Takes the thumb's push from a pipette's central rod to the sleeve that sheds the tip. Depths are below its rest stop, in mm:
- Rod Ø4; its Ø7 clip starts to push 8.4 above the stop, through a Ø8 hole.
- Guide tube: two opposite slots, 5.6 wide, whose ends are the rest stop.
- Return spring from below: Ø9.2, 0.55 wire, 45 free, 0.14 N/mm, standing at 19.5. At least 3.5 N at rest.
- Travel 8.5, ended by a Ø7.4 post, top at 12, which takes a 70 N fumble.
- Handle ledge at 40 to 42, with 5.6 wide slots reaching 10 from the axis; below it a Ø21.8 bore round a Ø16.2 coupling.
- Sleeve: rim Ø20.1 to 21.6 at 46. Inside it a Ø18.9 neck, then a Ø19.8 groove at 58.4. It pulls off by hand.
- Tip resists with 10 N. Steam at 121 °C; 20,000 a year.

The push has to get from the centre to a rim outside the coupling, so the carrier is a hub with two long prongs, in stiff PPS with 40% glass. It is moulded lying, so the prongs need no taper along their slots.

A tube on the hub reaches up 8.4 mm to meet the clip. Its lower skirt lands on the post after 8.5 mm, so a 70 N fumble passes through the hub and spares the prongs. In use they see the tip's 10 N: 5 N each at a 4 mm lever on a bridge 5 wide and 2 thick, about 6 MPa.

A hoop joins the prongs below the ledge and presses the sleeve's rim. Two tongues go on below it, and their barbs only keep the sleeve from falling off. Each barb bends in 0.42 mm over 12.4 mm of tongue, about 0.5% strain. A 40° ramp on its upper side lets the sleeve pull off, at an estimated 9 N.

The model, in FreeCAD:

```python
"""Ejector carrier."""

import FreeCAD as App
import Part
from FreeCAD import Vector
from math import radians, tan

STROKE = 4
BLOW_OUT = 2
GATE_FLAT = 0.4
Z_BARB = 100.6
Z_HOOP = 113
Z_CARRIER = 159
Z_STOP = 170
WEB = 2
CLIP_T = 0.6
Z_COLLAR = Z_STOP + STROKE
ROD_D = 4
POST_R = 3.85
PRONG_W = 5
PRONG_IN = 8.3
PRONG_R = 9.7
HOOP_R = 10.7
HOOP_H = 2.5
TONGUE_R, BARB_R, BARB_RAMP = 9.4, 9.87, 40  # the ramp lets the sleeve pull off at about 9 N


def turned(*points):
    """A half section (radius, height), revolved about Z."""
    corners = [Vector(x, 0, z) for x, z in points]
    section = Part.Face(Part.makePolygon(corners + corners[:1]))
    return section.revolve(Vector(0, 0, 0), Vector(0, 0, 1), 360)


def pair(width, *points):
    """Two opposite strips, on +Y and -Y, of a turned section."""
    return turned(*points).common(Part.makeBox(width, 50, 500, Vector(-width / 2, -25, -250)))


def barb_ramp(r):
    """The height at that radius of the cone on which the sleeve hangs."""
    return Z_BARB + (BARB_R - r) / tan(radians(BARB_RAMP))


hoop, barb, r = Z_HOOP - Z_CARRIER, Z_BARB - Z_CARRIER, ROD_D / 2 + 0.15
foot, nose = barb - 1.9, Z_COLLAR - CLIP_T - STROKE - BLOW_OUT - Z_CARRIER

carrier = pair(PRONG_W, (0, 0), (0, foot), (TONGUE_R - 0.15, foot), (BARB_R, barb - 0.3), (BARB_R, barb),
               (TONGUE_R, barb_ramp(TONGUE_R) - Z_CARRIER), (TONGUE_R + 0.15, hoop), (PRONG_R, hoop), (PRONG_R, 0))

half = [(PRONG_IN + 0.17, foot), (PRONG_IN, hoop + HOOP_H), (PRONG_IN, -WEB)]
outline = [Vector(-PRONG_W, y, z) for y, z in half] + [Vector(-PRONG_W, -y, z) for y, z in reversed(half)]
gap = Part.Face(Part.makePolygon(outline + outline[:1])).extrude(Vector(2 * PRONG_W, 0, 0))
carrier = carrier.cut(gap)

ring = turned((8.65, hoop), (HOOP_R, hoop), (HOOP_R, hoop + HOOP_H - 0.5), (HOOP_R - 0.4, hoop + HOOP_H), (8.6, hoop + HOOP_H))
post = turned((0, -WEB - 1.5), (POST_R - 0.1, -WEB - 1.5), (POST_R, -WEB), (5, -WEB), (5, 0), (3.45, 0), (3.35, nose), (0, nose))
carrier = carrier.fuse(ring).removeSplitter()
carrier = carrier.fuse(post).removeSplitter()

bore = turned((0, -2 * WEB), (r, -2 * WEB), (r + 0.13, nose), (0, nose))
carrier = carrier.cut(bore)

flat = HOOP_R - GATE_FLAT
carrier = carrier.common(Part.makeBox(30, 2 * flat, 200, Vector(-15, -flat, -100)))

result = carrier.removeSplitter()
Part.show(result)
```
